A laptop table on a wheelchair turns on the end of a horizontal steel arm. I need the piece that joins table to arm, two a year.

Work from the arm's top face. The arm is 12 mm thick, with a round head of 72 mm and a 16 mm bore. A friction washer, 50 x 72 x 1, lies on the head. Under the arm go a disc spring (31.5 x 16.3 x 0.8, which presses with 640 N when held at 1.2 mm height), a 28 x 3 retaining washer and an M8 x 20 screw from below. The table is a 5 mm aluminium plate, 314 x 240, fixed with four countersunk M5 x 12 screws. A lobe on the arm's head stops a 6 mm pin that travels on a 40 mm radius. With the laptop's screen facing forward, away from the rider, and the table's long side across the chair, the pin lies against one end of the lobe, 135 degrees anticlockwise from the rider's left as seen from above; it meets the other end after 210 degrees more.

The table should stay where it's put but turn by hand. Someone may lean on a corner, 193 mm out, with 300 N.

The friction must not depend on how hard somebody tightens a screw. So the spigot is 14.2 mm long: 1 for the friction washer, 12 for the arm and 1.2 for the spring. The retainer is screwed tight against its end, and the spring is then at its 640 N every time. With a friction of 0.3 the washer alone holds 640 x 0.3 x 0.0305 = 5.9 N m, firm but easy by hand.

Above the arm is a disc, 96 mm across and 8 thick. The four M5 threads lie on an 80 mm circle, which spreads the table's load, and the stop pin is pressed in on the same circle. There it passes the arm's head with 1 mm to spare.

A 300 N corner load overcomes the spring and tips the table. The spigot, 15.94 mm in the 16 mm bore, stops that after about 0.3 degrees.

It is turned from 6061-T6, with the M8 thread right through.

The model, in OpenSCAD:

```openscad
/*
Desk hub. The retainer is screwed tight on its spigot, whose length so sets the disc spring: the desk turns at about 7 N m.

z = 0 is the disc's underside, 1 mm above the arm's top face; x points to the rider's left while the laptop's screen faces forward, away from the rider.
*/

$fn = 96;

TIGHT_FIT = -0.02;
DESK_PCD = 80;
DESK_ARM_T = 12;
DESK_HUB_D = 96;
DESK_HUB_T = 8;
DESK_SPIGOT = 16;
DESK_WASHER_T = 1;
DESK_PIN_D = 6;
DESK_PIN_ANGLE = 135;
DISC_FITTED = 1.2;
eps = 0.01;


module hole(d, depth) {
    translate([0, 0, -eps])
        cylinder(d = d, h = depth + 2 * eps);
}


module circle_of(pcd, count, first = 0) {
    for (k = [0 : count - 1])
        rotate([0, 0, first + 360 * k / count])
            translate([pcd / 2, 0, 0])
                children();
}


module desk_hub_blank() {
    r = DESK_SPIGOT / 2 - 0.03;
    end = -DESK_WASHER_T - DESK_ARM_T - DISC_FITTED;
    rim = DESK_HUB_D / 2;
    spigot_chamfer = 0.3;
    rim_chamfer = 0.5;

    rotate_extrude($fn = 288)
        polygon([
            [0, end],
            [r - spigot_chamfer, end],
            [r, end + spigot_chamfer],
            [r, 0],
            [rim - rim_chamfer, 0],
            [rim, rim_chamfer],
            [rim, DESK_HUB_T - rim_chamfer],
            [rim - rim_chamfer, DESK_HUB_T],
            [0, DESK_HUB_T]
        ]);
}


difference() {
    desk_hub_blank();
    cylinder(d = 8, h = 40, center = true);  // M8
    circle_of(DESK_PCD, 4) hole(5, DESK_HUB_T);  // M5
    circle_of(DESK_PCD, 1, DESK_PIN_ANGLE) hole(DESK_PIN_D + TIGHT_FIT, DESK_HUB_T);
}
```
